A drone's plug-in arm starts in a two-part housing, split level with the arm's axis, and this is the lower part; 12,000 are needed a year. Measured outward from the coupling face, the body's socket is 24 mm deep and steps in width from 20.0 to 19.2 to 18.6 mm, with its floor 5.85 mm below the axis at the inner end. A rotor 139 mm out lifts with 7.8 N, which presses the inner end onto that floor with about 54 N. The housing holds a 15.1 x 5.2 mm power plug at the inner end, a 22 x 12 x 4.6 mm speed controller centred at 9.3 mm that needs cooling, and a 16 mm arm tube from 22 mm outward, with a 3 mm hole in its wall at 27 mm. Two catches with 2.5 mm bores pivot upright at 8 mm, 13.5 mm each side of the axis, pushed outward by 4 mm coil springs at 21 mm. The upper part's screws, 2.2 mm, stand at 35 mm (±11.7) and at -5.5 mm on the axis.

Bending, repeated plugging and many small seats call for a stiff moulding, so this half is injection-moulded in PA6-GF30 with 1.8 mm walls, and 1.3 to 2 mm in the tongue.

The tongue has three parallel steps, 18.3, 18.9 and 19.7 mm wide. They leave 0.15 mm at each side, and none of them tapers along the arm, so it can't wedge. The housing's end face sets the depth.

Ribs hold plug and controller without screws, and one rib stops the tube. A 2.9 mm peg enters the tube's hole, which keeps it from turning or pulling out besides the adhesive. Pegs for the catches and cups for their springs are moulded in, so these pieces are captive once the upper part is on.

Three slots through the floor under the controller let out air that comes down the tube. Two 2 mm dowels line up the halves, and the screws cut their own threads in 1.8 mm holes.

CAD program (CadQuery, mm):

```python
"""Lower root."""

import math
import cadquery as cq

WALL, RIB, DRAFT = 1.8, 1.5, 1
CORNER, THIN_CORNER, RIB_ROOT = 1, 0.8, 0.5  # radii inside the mouldings: between walls, between thin ones, and at the foot of ribs and bosses
SLOPE = math.tan(math.radians(DRAFT))
PILOT, BOSS = 1.8, 5  # hole and boss of a 2.2 tapping screw
DOWEL, DOWEL_HIGH, DOWEL_POST = 2, 2.2, 4  # moulded pegs that locate one half of a housing on the other
TUBE_D, TUBE_BORE = 16, 14
TUBE_SEAT = TUBE_D + 0.1  # room for epoxy
ROOT_HALF, ROOT_SIDE, CROWN, ROOT_LENGTH, END_BEVEL = 17.5, 7.2, 11, 47, 0.8
ROOT_SCREWS = [(35, 11.7), (35, -11.7)]
ROOT_DOWELS = [(3, -11.5), (3, 11.5)]
TONGUE_LENGTH, TONGUE_HALF, TONGUE_HIGH, TONGUE_SCREW = 23, 9.45, 6.15, -5.5
LANDS = [(0.7 - TONGUE_LENGTH, -18.5, -0.3), (-16.5, -8.5, 0), (-6.5, 1, 0.4)]  # the tongue's three parallel steps, which cannot wedge: from, to, larger a side by
CATCH_X = 8
CATCH_Y = 13.5
CATCH_HIGH = 5
CATCH_TAIL = 19
SPRING_X = 21
PLUG_BODY = 7.8
PLUG_TAIL = 2.5
PLUG_HALF = (7.55, 2.6)
PLUG_FRONT = -TONGUE_LENGTH - 0.2
PLUG_GRIP = (4, 2, 5.5, 0.5)
TUBE_START = 22
PEG_IN = 5
PEG_D = 3


def tan(angle):
    return math.tan(math.radians(angle))


def stack(sections):
    """Straight flanks from each placed section to the next."""
    return cq.Workplane(obj=cq.Solid.makeLoft([section.val() for section in sections], True))


def block(x0, x1, y0, y1, start, end, draft=DRAFT):
    """A rectangular rib or pocket, of that size at start."""
    high = abs(end - start)
    less = high * tan(draft)
    wide, long = abs(x1 - x0), abs(y1 - y0)
    return (
        cq.Workplane("XY")
        .wedge(wide, high, long, less, less, wide - less, long - less, centered=(True, False, True))
        .rotate((0, 0, 0), (1, 0, 0), math.copysign(90, end - start))
        .translate(((x0 + x1) / 2, (y0 + y1) / 2, start))
    )


def posts(places, d, start, end, draft=DRAFT):
    """Round tapered bosses or holes, d across at start."""
    high = abs(end - start)
    post = cq.Solid.makeCone(d / 2, d / 2 - high * tan(draft), high, dir=cq.Vector(0, 0, end - start))
    return cq.Workplane("XY", origin=(0, 0, start)).pushPoints(places).eachpoint(lambda place: post.moved(place), True)


def across(x, lean=0):
    """A workplane across the arm, in (y, z), its lower side leaning toward +x."""
    return cq.Workplane(cq.Plane((x, 0, 0), (0, 1, 0), (1, 0, tan(lean))))


def arm_section(x, wall=0.0, lean=0):
    """Half of an arm's section: upright sides, a chamfer that is round inside, and flanks that sweep up into the crown."""
    half, side, top = ROOT_HALF - wall, ROOT_SIDE - wall, wall - CROWN
    foot, edge = (1, CORNER) if wall else (0, 1.2)
    flank = half - side * SLOPE
    bulge = edge / 2 * tan((45 - DRAFT) / 2)
    mid_y, mid_z = flank - edge / 2 + bulge, edge / 2 - side - bulge

    section = across(x, lean).moveTo(-half, foot).lineTo(-flank, edge - side)
    if wall:
        section = section.threePointArc((-mid_y, mid_z), (edge - flank, -side))
    else:
        section = section.lineTo(edge - flank, -side)
    section = (
        section.bezier([(wall / 2 - 9.5, -side), (wall / 2 - 8, top), (-1.5, top)], includeCurrent=True)
        .lineTo(1.5, top)
        .bezier([(8 - wall / 2, top), (9.5 - wall / 2, -side), (flank - edge, -side)], includeCurrent=True)
    )
    if wall:
        section = section.threePointArc((mid_y, mid_z), (flank, edge - side))
    else:
        section = section.lineTo(flank, edge - side)
    return section.lineTo(half, foot).close()


def tongue_section(x, more, lean=0):
    """Half of the tongue's section, larger by more."""
    half, high = TONGUE_HALF + more, TONGUE_HIGH + more
    narrow = half - high * SLOPE
    return across(x, lean).polyline([(half, 0), (narrow, -high), (-narrow, -high), (-half, 0)]).close()


def tube_end(z, inset):
    """Plan of a housing's end round the tube: a flat 18.6 wide between two round cheeks."""
    side = ROOT_HALF + 2 - inset
    tip, cheek, back = ROOT_LENGTH - inset, ROOT_LENGTH - 21, ROOT_LENGTH - 120
    flat = 9.3 - inset / 3
    bend_x, bend_y = ROOT_LENGTH - (8 + inset / 2), 16.2 - 0.85 * inset
    return (
        cq.Workplane("XY", origin=(0, 0, z))
        .moveTo(tip, -flat)
        .lineTo(tip, flat)
        .threePointArc((bend_x, bend_y), (cheek, side))
        .lineTo(back, side)
        .lineTo(back, -side)
        .lineTo(cheek, -side)
        .threePointArc((bend_x, -bend_y), (tip, -flat))
        .close()
    )


def brim(edge):
    """Whether the crown meets the tube's end at this edge."""
    a, b = edge.startPoint(), edge.endPoint()
    return abs(edge.positionAt(0.5).x - ROOT_LENGTH) < 11 and min(abs(a.z), abs(b.z)) > 5 and abs(a.y - b.y) > 0.3


def root_form(wall=0.0):
    form = stack([arm_section(wall, wall, DRAFT), arm_section(ROOT_LENGTH + 1, wall)])
    plan = stack([tube_end(2, wall - 2 * SLOPE), tube_end(-CROWN - 1, wall + 12 * SLOPE)])
    return form.intersect(plan)


CONTROLLER_SIZE, CONTROLLER_X, ROOT_VENTS = (22, 12, 4.6), 9.3, (-3.6, 0, 3.6)
SPRING_D = 4
SPRING_SEAT = 9.7
SPRING_FITTED = 5.6


def cross_ribs(places, half):
    ribs = cq.Workplane("XY")
    for x in places:
        ribs = ribs.add(block(x - RIB / 2, x + RIB / 2, -half, half, 0, -CROWN - 1, -0.6))
    return ribs


inner, plug_back, (grip, long, wide, deep) = TONGUE_HALF - 1.6, PLUG_FRONT + PLUG_BODY, PLUG_GRIP

# the room inside the tongue
tongue = block(-TONGUE_LENGTH + 1.6, 4, -inner, inner, 1, 1.6 - TONGUE_HIGH)
tongue = tongue.edges("<Z and |X").fillet(THIN_CORNER)
tongue = (
    tongue.cut(cross_ribs((plug_back + 0.1 + RIB / 2,), 9))  # behind the plug
    .cut(block(PLUG_FRONT + grip - long / 2 + 0.1, PLUG_FRONT + grip + long / 2 - 0.1, 0.3 - wide, wide - 0.3, deep - PLUG_HALF[1] - 0.05, -8, -0.6))  # in its grip recess
    .cut(posts([(TONGUE_SCREW, 0)], BOSS, 0, -8, -0.6))
)
tongue = (
    tongue.edges("<Z")
    .edges("not |X")
    .filter(lambda e: e.Length() > 8 and e.Center().x < 0)
    .fillet(RIB_ROOT)
)

# the room inside the housing
room = root_form(WALL)
room = room.edges().filter(lambda e: e.Length() > 12 and e.Center().x < 3 and e.Center().z < 0).fillet(THIN_CORNER)
for way in (-1, 1):
    room = room.cut(block(1, ROOT_SCREWS[0][0] - 1, way * 8.2, way * SPRING_SEAT, 0, -12, -0.6))  # wall behind the catch
room = (
    room.edges()
    .filter(lambda e: e.Length() > 20 and 8 < abs(e.Center().y) < 10 and e.Center().z < -1)
    .fillet(THIN_CORNER - 0.1)
)
room = (
    room.union(tongue)
    .cut(cross_ribs((5, 14, TUBE_START - 0.85), 9))  # across the speed controller, and the tube's stop
    .cut(cross_ribs((TUBE_START + 2.2,), 12.2))  # tube saddle, and the catches' stop
    .cut(cross_ribs((ROOT_SCREWS[0][0],), 11))
)
for way in (-1, 1):
    room = room.cut(block(SPRING_X - 3.6, SPRING_X + 3.6, way * 9, way * (SPRING_SEAT + 1.4), 0, -12, -0.6))  # spring seat
room = (
    room.cut(posts([(CATCH_X, -CATCH_Y), (CATCH_X, CATCH_Y)], 2.3, -0.3, -9, -0.5))  # pivot pegs
    .cut(posts(ROOT_DOWELS, DOWEL_POST, 0, -9, -0.6))
    .cut(posts(ROOT_SCREWS, BOSS, 0, -12, -0.6))
)
for x, y in ROOT_SCREWS:  # ties the pilot bosses to the wall
    room = room.cut(block(x - RIB / 2, x + RIB / 2, y, y + math.copysign(8, y), 0, -12, -0.6))

# The housing with its tongue.
half = root_form().edges().filter(brim).chamfer(END_BEVEL)
half = half.union(
    stack(
        [tongue_section(-TONGUE_LENGTH, LANDS[0][2] - 0.5, DRAFT)]
        + [tongue_section(x, more) for *ends, more in LANDS for x in ends]
    )
)
half = half.cut(room)

# Ways for the plug, the catches and the tube.
half = half.cut(block(-TONGUE_LENGTH - 1, -TONGUE_LENGTH + 2, -PLUG_HALF[0] - 0.15, PLUG_HALF[0] + 0.15, 1, -PLUG_HALF[1] - 0.05))
for way in (-1, 1):
    half = (
        half.cut(block(-1, WALL + 1, way * (SPRING_SEAT + SPRING_FITTED - 0.01), way * 19, 1, -CATCH_HIGH - 0.25, 0.6))  # a closed catch rests on the end wall
        .cut(block(WALL + 0.5, CATCH_X + CATCH_TAIL + 0.6, way * (ROOT_HALF - WALL - 0.8), way * 19, 1, -CATCH_HIGH - 0.25, 0.6))
        .cut(block(CATCH_X - 3, CATCH_X + 1.5, way * (ROOT_HALF - 1), way * 19, -4, -CATCH_HIGH - 0.85))
    )
half = half.cut(across(TUBE_START - 0.1).circle(TUBE_SEAT / 2).extrude(ROOT_LENGTH + 1 - (TUBE_START - 0.1)))

half = (
    half.cut(block(plug_back - 0.5, plug_back + PLUG_TAIL, -6.15, 6.15, 1, -1.9))  # the plug's tail
    .cut(block(3, 16, -CONTROLLER_SIZE[1] / 2 - 0.15, CONTROLLER_SIZE[1] / 2 + 0.15, 1, -CONTROLLER_SIZE[2] / 2 - 0.05))
    .cut(block(3, TUBE_START, -4.5, 4.5, 1, -5.4))  # wires
)
for way in (-1, 1):
    half = half.cut(
        cq.Workplane("XZ", origin=(SPRING_X, way * SPRING_SEAT, 0))
        .circle((SPRING_D + 0.5) / 2)
        .extrude(-way * (12 - SPRING_SEAT))
    )

# dowel pegs with their lead-in
half = half.union(posts(ROOT_DOWELS, DOWEL, 0, DOWEL_HIGH - 0.6))
half = half.union(posts(ROOT_DOWELS, DOWEL - 0.06, DOWEL_HIGH - 0.6, DOWEL_HIGH, 30))

half = half.cut(cq.Workplane("XY").pushPoints(ROOT_SCREWS).circle(PILOT / 2).extrude(-5.8))
half = half.cut(cq.Workplane("XY").center(TONGUE_SCREW, 0).circle(PILOT / 2).extrude(-8))
half = half.union(posts([(TUBE_START + PEG_IN, 0)], PEG_D - 0.1, -CROWN + 1, -TUBE_BORE / 2 + 0.8))  # keeps the tube from turning or pulling out
for y in ROOT_VENTS:  # the propeller's air comes down the tube, cools the speed controller and leaves here
    half = half.cut(block(CONTROLLER_X - 2.8, CONTROLLER_X + 3.2, y - 0.9, y + 0.9, -7, -CROWN - 1))

result = half
```
